Two joints of a robot arm are forks. The gear sits in the moving hub and is bolted to one cheek. In the other the moving hub needs a support that also lets the cable harness through.

Measured from the cheek's inner face:
- the cheek is 9.4 mm thick with a 42 mm H7 bore, and its outer face is machined; the part goes in from outside;
- in the hub, a lip seal for a 40 mm shaft lies 0.6 to 5.6 mm in, and a 40 × 52 × 7 bearing 5.6 to 12.6 mm in;
- an O-ring lies in a step at the bore's outer mouth, 46 mm across and 1.2 mm deep, and needs a face to close it.

Through the opening a key must reach two screws 11.4 mm off the axis, with heads 7 mm across. The harness flexes in it at every stroke.

Load: 300 N radial, the whole hanging weight doubled for ramps. Motion: to and fro at up to 318°/s. Coolant and fine chips reach the seal. The bearing's inner ring is bonded on, and the joint must still come apart. Yearly need: 1,200.

The two screw heads need an opening of at least 2 × (11.4 + 3.5) = 29.8 mm. I bore 33 mm, which leaves a 3.5 mm wall under the 40 mm journal. At 300 N, 9 mm from the cheek, that wall sees 0.8 MPa in bending and 1.5 MPa in shear.

The seal's track decides the material. Chips under the lip would score soft steel and coolant would rust plain steel, so the part is 420 stainless: turned, drilled, hardened, ground on journal and pilot, polished at the corners of both mouths, and passivated. Seal and bearing share one ground diameter.

The pilot is 2 mm larger than the journal, so the journal passes the cheek's bore without touching it. A 60 mm flange, 3 mm thick, closes the O-ring's step and takes six M3 screws on a 52 mm circle. Two M3 threads between them jack the part out against the bonded ring. The bond covers about 800 mm², so it must be a removable grade of retaining compound, of 7 MPa at most: it lets go at 5.6 kN, or 2.8 kN on each jacking screw, which class 12.9 carries. The screws' tips, 2.3 mm across, then press on the cheek with about 670 MPa and dent its cast aluminium, so the raised rims of the dents must be stoned flat before a part goes back in. A strong grade of 25 MPa would hold 20 kN and break the screws. The pull goes through the balls, so bearing and seal are renewed each time.

The outer mouth flares from 33 to 38 mm and the inner edge is chamfered, so the harness never bends over a square edge. But both are 45° cones, and their 135° corners, left plain in hard steel, would still rub it at every stroke. So all four corners are rounded to 1 mm and polished.

The model, in build123d:

```python
"""Trunnion. z = 0 on the cheek's inner face, +z outward; the hub lies at negative z."""

import math
from collections import namedtuple
from build123d import *

Round = namedtuple("Round", "x y r")
Cut = namedtuple("Cut", "name how way top depth d spots")
Flat = namedtuple("Flat", "name way level high view")
Groove = namedtuple("Groove", "name way top depth d width sweep")  # round the y axis; d: its middle line
Slot = namedtuple("Slot", "name way top depth width ends")


def circle_of(pcd, angles, centre=(0, 0)):
    """Spots on a bolt circle: so many at even steps, or at the angles listed."""
    angles = [360 * k / angles for k in range(angles)] if isinstance(angles, int) else angles
    return [(centre[0] + pcd / 2 * math.cos(math.radians(a)), centre[1] + pcd / 2 * math.sin(math.radians(a))) for a in angles]


RUN_GAP = 0.6  # between a hub and its cheeks
CHEEK = 9.4  # through a cheek's boss at J2 and J3
LEAD_IN = 0.5
MOUTH_R = 1  # on the corners that the harness rubs on; polished after hardening
SLIP = 0.03
PITCH = {3: 0.5, 4: 0.7, 5: 0.8, 6: 1, 8: 1.25, 10: 1, 12: 1}
CLEAR = {3: 3.4, 4: 4.5, 5: 5.5, 8: 9}
SINK_D = 6.8  # ISO 10642 M3
BEARING_6808 = (40, 52, 7)
BEARING_6806 = (30, 42, 7)
HUB_SEAL = (40, 52, 5)
WRIST_SEAL = (30, 42, 4)
FOREARM_FACE = 42
WRIST_HALF = 36.5
WRIST_GAP = WRIST_HALF + RUN_GAP
WRIST_CHEEK = FOREARM_FACE - WRIST_GAP
Trunnion = namedtuple("Trunnion", "cheek flange flange_d pilot pcd screws bore bearing seal")
HUB_TRUNNION = Trunnion(CHEEK, 3, 60, 42, 52, 6, 33, BEARING_6808, HUB_SEAL)
WRIST_TRUNNION = Trunnion(WRIST_CHEEK, 3.6, 52, 33, 43, (45, 135, 225, 315), 25, BEARING_6806, WRIST_SEAL)  # its screws end 0.5 inside the cheek


def side(y):
    """The plane at y in which side views are drawn: its x and y are the link's x and z."""
    return Plane.XZ.offset(-y)


def tangents(rings):
    """The straight runs, as pairs of points, from each (centre, radius) to the next."""
    runs = []
    for (a, ra), (b, rb) in zip(rings, rings[1:] + rings[:1]):
        turn = math.atan2((b - a).Y, (b - a).X) - math.acos((ra - rb) / (b - a).length)
        out = Vector(math.cos(turn), math.sin(turn))
        runs.append((a + out * ra, b + out * rb))
    return runs


def outline(view, inset=0.0):
    """The closed wire of a view, inset from it."""
    runs, rings = tangents([(Vector(c[:2]), c.r if isinstance(c, Round) else 0) for c in view]), []
    for c, before, after in zip(view, runs[-1:] + runs, runs):
        centre, r = Vector(c[:2]), c[2]
        if not isinstance(c, Round):
            u, v = ((b - a).normalized() for a, b in (before, after))
            centre, r = centre + (v - u) * r / abs(u.cross(v).Z), math.copysign(r, u.cross(v).Z)
        rings.append((centre, r - inset))
    runs, edges = tangents(rings), []
    for (a, b), (c, _) in zip(runs, runs[1:] + runs[:1]):
        edges += [Edge.make_line(a, b), Edge.make_tangent_arc(b, b - a, c)]
    return Wire(edges)


def direction(way):
    return Vector(*((way[1] == a) * (1 if way[0] == "+" else -1) for a in "XYZ"))


def point(way, level, spot):
    k = "XYZ".index(way[1])
    return Vector(*spot[:k], level, *spot[k:2])


def tap_drill(cut):
    """Diameter and depth of the hole that a thread is tapped in."""
    return cut.d - PITCH[cut.d], cut.depth + {"tap": 2.5, "tap flat": 1.7, "tap through": 0}[cut.how] * PITCH[cut.d]


def groove_plan(cut):
    with BuildSketch() as plan:
        if isinstance(cut, Slot):
            SlotCenterPoint((Vector(cut.ends[0]) + Vector(cut.ends[1])) / 2, cut.ends[1], cut.width)
        elif cut.sweep == 360:
            Circle((cut.d + cut.width) / 2)
            Circle((cut.d - cut.width) / 2, mode=Mode.SUBTRACT)
        else:
            SlotArc(Edge.make_three_point_arc(*circle_of(cut.d, (-cut.sweep / 2, 0, cut.sweep / 2))), cut.width)
    return plan.face()


def level_plane(way, level):
    """The plane at a level of an axis, in which spots and views are drawn."""
    return {"X": Plane.YZ.offset(level), "Y": side(level), "Z": Plane.XY.offset(level)}[way[1]]


def cutters(cut):
    """What a machined feature takes away."""
    out = direction(cut.way)
    if isinstance(cut, Flat):
        return [Solid.extrude(Face(level_plane(cut.way, cut.level) * outline(cut.view)), out * cut.high)]
    if isinstance(cut, (Groove, Slot)):
        return [Solid.extrude(level_plane(cut.way, cut.top) * groove_plan(cut), out * -cut.depth)]
    if cut.how == "spigot":
        return [Plane(point(cut.way, cut.top, s), z_dir=out) * ring(cut.d, cut.d + 8, -cut.depth, 0.1) for s in cut.spots]
    r = cut.d / 2
    if cut.how == "bore":
        section = [(r + LEAD_IN + 0.1, 0.1), (r, -LEAD_IN), (r, -cut.depth)]
    elif cut.how == "sink":
        section = [(r + 0.1, 0.1), (r - cut.depth, -cut.depth)]
    else:
        section = [(r, 0.1), (r, -cut.depth)]
    tip = -cut.depth
    if cut.how in ("tap", "tap flat"):
        d, depth = tap_drill(cut)
        section, tip = section + [(d / 2, -cut.depth), (d / 2, -depth)], -depth - 0.3 * d * (cut.how == "tap")
    elif cut.how == "ream":
        section, tip = section + [(r - 0.1, -cut.depth), (r - 0.1, -cut.depth - 0.6)], -cut.depth - 0.6 - 0.6 * (r - 0.1)
    tool = Solid.revolve(Face(Wire.make_polygon([(x, 0, z) for x, z in [(0, 0.1), *section, (0, tip)]])), 360, Axis.Z)
    return [Plane(point(cut.way, cut.top, s), z_dir=out) * tool for s in cut.spots]


def machine(cuts):
    """Takes machined features off the part being built, one after the other."""
    for cut in cuts:
        add(cutters(cut), mode=Mode.SUBTRACT)


def turned(section):
    """A body of revolution about z from its half section of (diameter, z)."""
    with BuildPart() as body:
        with BuildSketch(Plane.XZ):
            Polygon(*[(d / 2, z) for d, z in section], align=None)
        revolve(axis=Axis.Z)
    return body.part


def ring(bore, outside, z0, z1):
    return turned([(bore, z0), (outside, z0), (outside, z1), (bore, z1)])


def screw_holes(top, depth, spots, sunk):
    return [Cut("screw holes", "drill", "+Z", top, depth + 0.1, CLEAR[3], spots), *([Cut("countersinks", "sink", "+Z", top, 1.8, SINK_D, spots)] if sunk else [])]


def trunnion_section(t):
    """The hollow pin of a fork's idle side, which the harness passes through."""
    journal, end, top = t.bearing[0] - SLIP, -1 - t.bearing[2] - t.seal[2], t.cheek + t.flange
    return [(t.bore + 2, end), (journal - 1, end), (journal, end + 1), (journal, 0.3), (t.pilot - 1, 0.3), (t.pilot - SLIP, 0.8), (t.pilot - SLIP, t.cheek),
            (t.flange_d, t.cheek), (t.flange_d, top), (t.bore + 5, top), (t.bore, top - 2.5), (t.bore, end + 1)]


def trunnion_cuts(t):
    return [*screw_holes(t.cheek + t.flange, t.flange, circle_of(t.pcd, t.screws), t is WRIST_TRUNNION),
            Cut("jacking threads", "tap through", "+Z", t.cheek + t.flange, t.flange + 0.1, 3, circle_of(t.pcd, (90, 270)))]


section = trunnion_section(HUB_TRUNNION)
cuts = trunnion_cuts(HUB_TRUNNION)

with BuildPart() as piece:
    add(turned(section))
    fillet(piece.edges().filter_by(GeomType.CIRCLE).sort_by(SortBy.RADIUS)[:4], MOUTH_R)  # the four smallest circles: both ends of the flare and of the inner chamfer
    machine(cuts)

result = piece.part
```
